- Floor of a small electronics box on a robot's column. It keeps the data memory when the rest of the box is exchanged.
- Datum: the plate's middle.
- Below: a milled iron deck with four M6 threads at 136 × 100.
- Above: a cast cover, 156 × 120 with 10 mm corners. A rubber gasket 3.8 mm wide runs along its edge, and the cover's M6 screws pass through into the deck.
- Memory board, 30 × 40, with two holes 30 mm apart. It stands on M3 standoffs whose male ends are 3 mm long.
- Nothing may stand out underneath.
- Vibration, dust, damp; 1,000 a year.

A flat plate is enough, since the iron deck supports it. It is laser-cut from DC01 and zinc-plated against damp.

The outline repeats the cover's, 156 × 120 with 10 mm corners, so the gasket has metal under its whole width. Four 6.6 mm holes pass the cover's screws; the same screws hold cover and plate, and the plate needs none of its own.

The thickness follows from the standoffs. Their 3 mm male ends fill a 3 mm plate exactly: six turns of M3 thread, but nothing to spare. Sheet and standoffs each vary by a tenth or two, so an end could stand out underneath and hold the plate off the deck. Each standoff must therefore get an M3 washer, 0.5 mm thick, under its hexagon: the end then reaches 2.5 mm into the plate, with five turns of thread. The two tapped holes lie 36 mm to one side of the middle, at ±15 mm, inside the gasket.

The part in FreeCAD (millimetres):

```python
"""Converter plate."""

import FreeCAD as App
import Part
from FreeCAD import Vector


def corners(x, y, centre=(0, 0)):
    return tuple((centre[0] + i * x / 2, centre[1] + j * y / 2) for i, j in ((1, 1), (-1, 1), (-1, -1), (1, -1)))


CLEARANCE = {3: 3.4, 5: 5.5, 6: 6.6, 8: 9, 10: 11, 12: 13.5, 16: 17.5, 24: 26}
CONVERTER_SIZE = (156, 120, 72)
CONVERTER_SCREWS = corners(136, 100)
CONVERTER_PLATE = 3
MEMORY_HOLES = ((0, -15), (0, 15))
MEMORY_X = 36
MEMORY_POSTS = tuple((MEMORY_X + x, y) for x, y in MEMORY_HOLES)

length, width = CONVERTER_SIZE[:2]
plate = Part.makeBox(length, width, CONVERTER_PLATE, Vector(-length / 2, -width / 2, 0))
upright = [e for e in plate.Edges if e.BoundBox.ZLength > CONVERTER_PLATE / 2]
plate = plate.makeFillet(10, upright)

holes = []
for points, d in ((CONVERTER_SCREWS, CLEARANCE[6]), (MEMORY_POSTS, 3)):
    for x, y in points:
        holes.append(Part.makeCylinder(d / 2, CONVERTER_PLATE + 2, Vector(x, y, -1)))
plate = plate.cut(holes)

result = plate
Part.show(result)
```
